- Needed: 6,000 a year, two per robot. The same piece closes the front and the rear of a small tracked robot's body.
- Datum: body middle; x towards this end, y across, z up.
- It rests on flanges at z 21 and z −21, with M3 threads at x 83: y ±57.5 above, y ±55 below.
- The body's top, at z 22.5, ends at x 74.7; the joint should be flush.
- The side walls, 1.5 thick and 128 over their outsides, end along a line from (x 93.9, z 18) to (x 103, z 11.7), mirrored below.
- At the rear it holds a push switch and a charging port: M12 threads, 14 mm bezels, nuts 14 across flats, reaching 18 mm in from the panel's outside.
- Users hang light sensors and bumpers on it with M3 screws.
- The tracks reach x 115 and should touch a wall first.
- Dry rooms, knocks by hand.

The cap has to follow the wall ends and still lie flush with the top, so I wrap one strip of 1.5 mm 5052 aluminium round the end with four folds. It is laser-cut and powder-coated. At 1.5 mm it fills exactly the step between the flange at z 21 and the top at 22.5.

The top strip runs from x 75 to 91, a 35° slope leads to x 105, and the lower half mirrors it. That clears the walls by 0.5 mm, or 0.37 mm at the folds beside the upright face, and stays 10 mm behind the tracks.

The upright face is 25.4 mm high, which takes the 14 mm bezels and nuts. Two 12.2 mm holes fit the M12 threads. On the front cap they stay free for users' own panel parts.

Rows of 4 mm holes, five on each strip and nine on each slope, give M3 screws 1 mm of play. The pitch on the slopes is 14.5 mm, which puts the outermost holes at y ±58. At 15 mm they would lie at y ±60, and a nut on a centred screw would run 0.25 mm into the side wall; now it clears the wall by 1.3 mm even with a corner towards it. The face also has two clusters of small holes.

The model, in OpenSCAD:

```openscad
// End cap.

$fn = 96;

T = 1.5;
BEND_R = 1.5;
HULL_L = 210;
HULL_W = 128;
HULL_H = 45;
SEAM_X = 75;
CHAMFER_X = 91;
CHAMFER_ANGLE = 35;
FACE_Z = HULL_H / 2 - (HULL_L / 2 - CHAMFER_X) * tan(CHAMFER_ANGLE);
ROW_X = 83;
M3_CLEAR = 3.4;
SCREW_Y = 57.5;
LOWER_SCREW_Y = 55;
ROW_HOLE_D = 4;
// count, pitch; nuts in the outermost holes clear the side walls
STRIP_HOLES = [5, 18];
CHAMFER_HOLES = [9, 14.5];
// for panel parts with an M12 thread
PORT_D = 12.2;
PORT_Y = [-26.5, 21];
CLUSTER_Y = 45;
CLUSTER_D = 7;
CLUSTER_R = 7;
CLUSTER_SMALL_D = 2.5;
eps = 0.1;

// Round holes, d across, from z0 up to z1.
module post(d, z0, z1, spots) {
    for (p = spots)
        translate([p[0], p[1], z0])
            cylinder(d = d, h = z1 - z0);
}

function pair(x, y) = [[x, y], [x, -y]];

// The four folds of an end cap, inset from its outside.
function cap_corners(inset) =
    let (
        top = [CHAMFER_X - inset * tan(CHAMFER_ANGLE / 2), HULL_H / 2 - inset],
        nose = [HULL_L / 2 - inset, FACE_Z - inset * tan(45 - CHAMFER_ANGLE / 2)]
    )
    [top, nose, [nose[0], -nose[1]], [top[0], -top[1]]];

function row(holes) = [for (k = [0 : holes[0] - 1]) (k - (holes[0] - 1) / 2) * holes[1]];

// Area through the centres of the bends, running past the seam.
module bend_centres() {
    inset = BEND_R + T;
    x = SEAM_X - inset;
    z = HULL_H / 2 - inset;
    polygon(concat([[x, z]], cap_corners(inset), [[x, -z]]));
}

module cap_profile() {
    intersection() {
        difference() {
            offset(r = BEND_R + T) bend_centres();
            offset(r = BEND_R) bend_centres();
        }
        translate([SEAM_X, -HULL_H])
            square([HULL_L, 2 * HULL_H]);
    }
}

// The holes in an end face.
module face_holes() {
    for (y = PORT_Y)
        translate([y, 0]) circle(d = PORT_D);
    for (y = [-CLUSTER_Y, CLUSTER_Y])
        translate([y, 0]) {
            circle(d = CLUSTER_D);
            for (a = [0 : 90 : 270])
                rotate(a) translate([CLUSTER_R, 0]) circle(d = CLUSTER_SMALL_D);
        }
}

// Its lower half mirrors the upper one, except that its screw holes lie further in
module end_cap() {
    difference() {
        rotate([90, 0, 0])
            linear_extrude(height = HULL_W, center = true)
                cap_profile();

        post(ROW_HOLE_D, -HULL_H, HULL_H, [for (y = row(STRIP_HOLES)) [ROW_X, y]]);
        post(M3_CLEAR, 0, HULL_H, pair(ROW_X, SCREW_Y));
        post(M3_CLEAR, -HULL_H, 0, pair(ROW_X, LOWER_SCREW_Y));

        for (up = [1, -1], y = row(CHAMFER_HOLES))
            translate([(CHAMFER_X + HULL_L / 2) / 2, y, up * (HULL_H / 2 + FACE_Z) / 2])
                rotate([0, up * CHAMFER_ANGLE, 0])
                    cylinder(d = ROW_HOLE_D, h = 4 * T, center = true);

        translate([HULL_L / 2 - 2 * T, 0, 0])
            rotate([90, 0, 90])
                linear_extrude(height = 2 * T + eps)
                    face_holes();
    }
}

end_cap();
```
